Loose coils of cable lie round two joints of a welding robot and need a guard against spatter. Each guard is made of two half-rounds. One of the four has a cable entry and is drawn separately; this is the plain one, three to a robot, so 600 a year.

The half-round sits on a drum with a Ø177 rim. Its datum is the Ø180 shoulder at the rim's foot. The rim is 18.5 high, and the coil above it reaches out to radius 86. The moving arm passes 60.5 above the shoulder, and must not be touched. M3 threads point outward from the rim 5 above the shoulder, at 60° and 120° from one end of the half-round.

Fitters take it off to inspect the cables, with the arm in place. Loads are only handling and knocks.

This is a sheet-metal job: a rectangle with two holes, rolled to a half circle. I use 5052-H32 aluminium, 1.5 mm thick, which rolls without cracking, doesn't rust, and weighs about 65 g here. A moulded guard would need a tool, and would mark sooner under spatter.

Its inside radius is 88.5, the rim's own, so the outside comes flush with the Ø180 shoulder. It starts 0.5 above the shoulder and is 57.5 wide. That leaves 2.5 to the arm. Play at the screws can lift an end of the shell by 0.8, and the rest is for a sheet that was rolled a little askew. It spans 179°, so two halves close with gaps of about 1.6 mm and never fight each other.

The two holes are 3.8 across, a little wide for M3, because rolling shifts them. They lie 4.5 from the edge, where the rim backs the sheet. The shell comes away sideways after two screws.

The part in CadQuery (millimetres):

```python
"""Drum shell. The drum's axis is y, and its Ø180 shoulder, the brief's datum, lies at y = 83.5."""

import math
import cadquery as cq

CLEARANCE = {3: 3.4, 4: 4.5, 5: 5.5, 6: 6.6, 8: 9, 10: 11, 16: 17.5}  # ISO 273 medium


def polar(r, angle):
    return (r * math.cos(math.radians(angle)), r * math.sin(math.radians(angle)))


JOINT_R = 90
ARM_Y = (144, 244)
SHELL_T = 1.5
SHELL_Y = (84, ARM_Y[0] - 2.5)
SHELL_SPAN = 179
SHELL_HOLES = (60, 120)
SHELL_SCREW_Y = 88.5
SHELL_SCREW_D = 3


def radial(angle):
    """A place on a drum's rim whose z points outward."""
    x, z = polar(JOINT_R - SHELL_T, angle)
    return cq.Plane(origin=(x, SHELL_SCREW_Y, z), xDir=(0, 1, 0), normal=(x, 0, z))


def shell_sector(start, end, outside, inside):
    """Angles count from the shell's first edge, which lies at the bottom."""
    start, end = start - 90, end - 90
    middle = (start + end) / 2
    return (
        cq.Workplane("XZ", origin=(0, SHELL_Y[0], 0))
        .moveTo(*polar(outside, start))
        .threePointArc(polar(outside, middle), polar(outside, end))
        .lineTo(*polar(inside, end))
        .threePointArc(polar(inside, middle), polar(inside, start))
        .close()
    )


# the normal of XZ is -y
shell = shell_sector(0, SHELL_SPAN, JOINT_R, JOINT_R - SHELL_T).extrude(SHELL_Y[0] - SHELL_Y[1])
for angle in SHELL_HOLES:
    hole = (
        cq.Workplane(radial(angle - 90))
        .circle(CLEARANCE[SHELL_SCREW_D] / 2 + 0.2)
        .extrude(2 * SHELL_T, both=True)
    )
    shell = shell.cut(hole)

result = shell
```
